We need the upper half of a hollow propeller blade for a heavy drone. It is bonded to a lower half along the middle of the aerofoil, and lifts when turning anticlockwise.

Datum: the blade's pivot, 50 mm from the shaft; distances run toward the tip.
- Lower half's bonding face: chord 120 mm at 20° pitch at 160 mm; 100 mm at 13° at 320 mm; 72 mm at 9.5° at 520 mm; 22 mm at 7° at the tip, 737 mm. At these places its leading edge lies 35, 34, 25 and −3 mm ahead of the pivot's line, measured along the chord. The camber is 4% of the chord, and the glue line 0.15 mm.
- Locating hole in the lower half: 3.3 mm, at 650 mm, 3 mm behind the pivot's line.
- Pivot: a bronze bush, 14 mm outside and 14 mm long, shared by both halves.
- The whole root fits a 15 mm gap. When folded, its side rests on a stop 22 mm from the pivot; the stop is hollowed to a 24 mm radius round the pivot, so that the root can turn.
- Top speed 2,400 rpm; lift up to 245 N a blade.
- No flutter, even when the material is wet.
- 800 a year.

A thin solid blade twists too easily, so the two halves must close into a stiff box. I mould this half in PA6 with 30% glass; 800 a year carries the mould.

The outside wall is 1.3 mm along most of the blade and 2 mm or more toward the root; beyond 615 mm the blade is solid. The first 8 mm behind the leading edge and the last fifth of the chord stay solid, as bonding lands. A web at 42% of the chord, 1.7 mm thick at the bond and 1.9 mm under the skin with the mould's draft, and a cross rib at 335 mm divide the hollow. The aim is no flutter below 3,000 rpm, to be tested wet.

The finished blade weighs about 0.32 kg and pulls 0.32 × 0.33 × 251² = 6.7 kN at top speed. On the 14 × 14 mm bush that is 34 MPa. The root is cored to a 3.7 mm wall, with a 3.5 mm ring round the eye and ribs toward the blade.

The eye is 13.92 mm for a press fit. It and a 3 mm peg align the halves. The gate sits on a small flat at the leading edge.

The part in FreeCAD (millimetres):

```python
"""Anticlockwise blade."""

import math
import FreeCAD as App
import Part
from FreeCAD import Vector

BLADE_ROOT_R = 22
BLADE_ROOT_T = 15
BLADE_EYE = 14
BLADE_EDGE = 0.6
BLADE_CAMBER = 0.04
BLADE_ROWS = [(34, 42, 21, 0, 14.8, 3.8), (70, 66, 26, 13, 15.5, 3), (110, 102, 32, 19, 15.5, 2), (160, 120, 35, 20, 15, 1.5), (230, 112, 34, 16, 13.8, 1.3), (320, 100, 34, 13, 12.4, 1.3),
              (420, 86, 31, 11, 10.6, 1.3), (520, 72, 25, 9.5, 8.6, 1.3), (600, 61, 20, 8.5, 6.8, 1.3), (660, 52, 14, 8, 5, 1.3), (705, 40, 7, 7.5, 3.6, 1), (737, 22, -3, 7, 2.4, 0.8)]
BLADE_NOSE, BLADE_WEB, BLADE_TAIL, BLADE_RIB, BLADE_CELLS, BLADE_BOND = 8, 0.42, 0.8, 1, ((36, 334), (335, 615)), 0.15  # web and tail as shares of the chord
BLADE_PEG = (650, -3)
BLADE_PRESS = 0.08


def sin(degrees):
    return math.sin(math.radians(degrees))


def cos(degrees):
    return math.cos(math.radians(degrees))


def block(x, y, z):
    """A box between two values on each axis."""
    return Part.makeBox(*(max(v) - min(v) for v in (x, y, z)), Vector(min(x), min(y), min(z)))


def corners(box, x):
    """The two upright edges of a box at x."""
    return [e for e in box.Edges if abs(e.CenterOfMass.x - x) < 1e-6 and abs(e.CenterOfMass.y) > 1]


def aerofoil(row, hand, side, lift=0):
    """The back (side 1), face (-1) or middle line (0) of a NACA four-digit section, from the leading to the trailing edge; toward the root it fills out to an oval."""
    x, chord, lead, pitch, thick, _ = row
    oval, points = max(BLADE_ROWS[2][0] - x, 0) / (BLADE_ROWS[2][0] - BLADE_ROWS[0][0]), []
    for u in (0, 0.015, 0.06, 0.15, 0.3, 0.5, 0.7, 0.87, 1):
        naca = 2.969 * math.sqrt(u) - 1.26 * u - 3.516 * u**2 + 2.843 * u**3 - 1.036 * u**4
        half = BLADE_EDGE + (thick / 2 - BLADE_EDGE) * (naca + oval * (2 * math.sqrt(u * (1 - u)) - naca))
        ahead, camber = lead - u * chord, 4 * BLADE_CAMBER * (1 - min(oval, 1)) * chord * u * (1 - u)
        points.append(Vector(x, hand * ahead * cos(pitch), ahead * sin(pitch) + camber + side * half + lift))
    curve = Part.BSplineCurve()
    curve.interpolate(Points=points, Parameters=[0, 0.035, 0.09, 0.18, 0.33, 0.52, 0.71, 0.87, 1])
    return curve


def blade_loft(hand, outer, inner):
    """Between two curves of each section, given as (side, lift) for its row."""
    wires = []
    for row in BLADE_ROWS:
        a, b = [aerofoil(row, hand, *curve(row)) for curve in (outer, inner)]
        sides = [a, Part.LineSegment(a.EndPoint, b.EndPoint), b, Part.LineSegment(b.StartPoint, a.StartPoint)]
        wires.append(Part.Wire([s.toShape() for s in sides]))
    return Part.makeLoft(wires, True, False, False, 8)


def chord_line(hand, span, share, back):
    """In plan, the line that lies at a share of the chord and so much further back."""
    points = []
    for x in (span[0], *(row[0] for row in BLADE_ROWS if span[0] + 10 < row[0] < span[1] - 10), span[1]):
        a, b = next((a, b) for a, b in zip(BLADE_ROWS, BLADE_ROWS[1:]) if b[0] >= x)
        _, chord, lead, pitch, *_ = (p + (q - p) * (x - a[0]) / (b[0] - a[0]) for p, q in zip(a, b))
        points.append((x, hand * ((lead - share * chord) * cos(pitch) - back)))
    return points


def gate_pad(hand, side, reach=0):
    """The flat at the nose's foremost point, where the gate is cut off."""
    x, y, z = aerofoil(BLADE_ROWS[5], hand, 0).StartPoint
    return block((x - 6, x + 6), (y - hand * 1.2, y + hand * reach), (z + side * 0.1, z + side * 2.1))


hand = 1
side = 1

shank, seam, wall = BLADE_ROWS[0][0], BLADE_BOND / 2, BLADE_ROWS[0][5]
room, cells = blade_loft(hand, lambda row: (side, -side * row[5]), lambda row: (0, -side * 4)), []
for span in BLADE_CELLS:
    for front, rear in (((0, BLADE_NOSE), (BLADE_WEB, -BLADE_RIB / 2)), ((BLADE_WEB, BLADE_RIB / 2), (BLADE_TAIL, 0))):
        sections = []
        for z, draft in ((-side * 28, 0), (side * 28, 0.7)):
            ends = (span[0] + draft, span[1] - draft)
            points = chord_line(hand, ends, front[0], front[1] + draft) + chord_line(hand, ends, rear[0], rear[1] - draft)[::-1]
            sections.append(Part.makePolygon([Vector(x, y, z) for x, y in [*points, points[0]]]))
        cells.append(Part.makeLoft(sections, True, True).common(room))

shell = block((-BLADE_ROOT_R, shank), (-BLADE_ROOT_R, BLADE_ROOT_R), (side * seam, side * BLADE_ROOT_T / 2))
shell = shell.makeFillet(BLADE_ROOT_R - 2, corners(shell, -BLADE_ROOT_R))

# the root is cored between ribs that run from the eye to the neck
core = block((-18, shank - 2), (-18, 18), (side * seam, side * (seam + BLADE_ROOT_T / 2 - wall)))
core = core.makeFillet(16, corners(core, -18))
core = core.makeFillet(1, corners(core, shank - 2))
ribs = [block((-shank, shank), (y - 1.5, y + 1.5), (-BLADE_ROOT_T, BLADE_ROOT_T)) for y in (-8, 0, 8)]
boss = Part.makeCylinder(BLADE_EYE / 2 + 3.5, 2 * BLADE_ROOT_T, Vector(0, 0, -BLADE_ROOT_T))
shell = shell.cut(core.cut([boss, *ribs]))

shell = shell.fuse([blade_loft(hand, lambda row: (side, 0), lambda row: (0, side * seam)), gate_pad(hand, side)])
shell = shell.cut(cells)
peg = (BLADE_PEG[0], hand * BLADE_PEG[1])
if side > 0:
    shell = shell.fuse(Part.makeCylinder(3 / 2, 2.5, Vector(*peg, 0.6)))
else:
    shell = shell.cut(Part.makeCylinder(3.3 / 2, 2.5, Vector(*peg, 0.4)))
shell = shell.cut(Part.makeCylinder((BLADE_EYE - BLADE_PRESS) / 2, 2 * BLADE_ROOT_T, Vector(0, 0, -BLADE_ROOT_T)))

result = shell.removeSplitter()
Part.show(result)
```
